The first carrier of a planetary gearhead drives the second stage through this gear. The carrier is a 2 mm disc with a 5 mm bore, and the gear must be fixed in it and pass 64 mNm. Starting 0.1 mm in front of the disc are three planets, 2 mm wide, with 21 teeth at module 0.3 and 20 degrees, centred 6.3 mm from the axis. The next disc begins 2.2 mm in front of the first. A 2.01 mm pin reaches into the middle, and the gear should find its own centre between the planets. It turns at about 1,300 rpm in grease; 2,000 are needed a year.

The planets' centres and teeth leave a pitch circle of 6.3 mm, which is 21 teeth again. The teeth are thinned by 0.02 mm for running play.

They are 2.1 mm long: the planets' full width plus the gap to the disc, with 0.1 mm left before the next disc.

The hub is 5.02 mm across, pressed into the 5 mm bore over its full 2 mm. Because it is smaller than the 5.55 mm root circle, the hob can run out over it.

The bore is 2.15 mm. With 0.07 mm round the pin, the gear can shift until the three planets share the load, and 1.7 mm of rim remains under the teeth.

Each planet tooth force is 64/(3 × 3.15) = 6.8 N, about 500 MPa of contact stress. Every sun tooth meets three planets, so the steel is case-hardened.

The part in CadQuery (millimetres):

```python
"""Sun gear."""

from math import acos, cos, degrees, radians, sin, tan
import cadquery as cq

FINE_EDGE = 0.15
SUN_TIGHT = 0.02
MODULE = 0.3
PRESSURE = 20
BACKLASH = 0.02
TEETH = 21
FACE = 2
CARRIER_T = 2
FLOAT = 0.1
SUN_HUB_D = 5
SUN_BORE = 2.15
GEAR_D = MODULE * (TEETH + 2)


def polar(r, angle):
    return r * cos(radians(angle)), r * sin(radians(angle))


def toothed(teeth, root_d, tip_d, thinned):
    """An involute outline with a tooth on +x."""
    pitch_r = MODULE * teeth / 2
    base_r, root_r, tip_r = pitch_r * cos(radians(PRESSURE)), root_d / 2, tip_d / 2

    def rolled(r):
        return degrees(tan(acos(base_r / r)) - acos(base_r / r))

    start = max(base_r, root_r)
    half = 90 / teeth - degrees(thinned / 2 / pitch_r) + rolled(pitch_r)
    flank = [(r, half - rolled(r)) for r in (start + (tip_r - start) * k / 4 for k in range(5))]
    foot = flank[0][1]

    outline = cq.Workplane("XY").moveTo(*polar(root_r, -foot))
    for k in range(teeth):
        mid = 360 * k / teeth
        if start > root_r:
            outline = outline.lineTo(*polar(start, mid - foot))
        outline = (
            outline
            .spline([polar(r, mid - a) for r, a in flank[1:]], includeCurrent=True)
            .threePointArc(polar(tip_r, mid), polar(tip_r, mid + flank[-1][1]))
            .spline([polar(r, mid + a) for r, a in flank[-2::-1]], includeCurrent=True)
        )
        if start > root_r:
            outline = outline.lineTo(*polar(root_r, mid + foot))
        outline = outline.threePointArc(
            polar(root_r, mid + 180 / teeth), polar(root_r, mid + 360 / teeth - foot)
        )
    return outline.close()


result = (
    toothed(TEETH, MODULE * (TEETH - 2.5), GEAR_D, BACKLASH)
    .extrude(FACE + FLOAT)
    .faces(">Z").workplane()
    .circle((SUN_HUB_D + SUN_TIGHT) / 2)
    .extrude(CARRIER_T)
    .faces(">Z").edges().chamfer(FINE_EDGE)
    .faces(">Z").workplane()
    .hole(SUN_BORE)
)
```
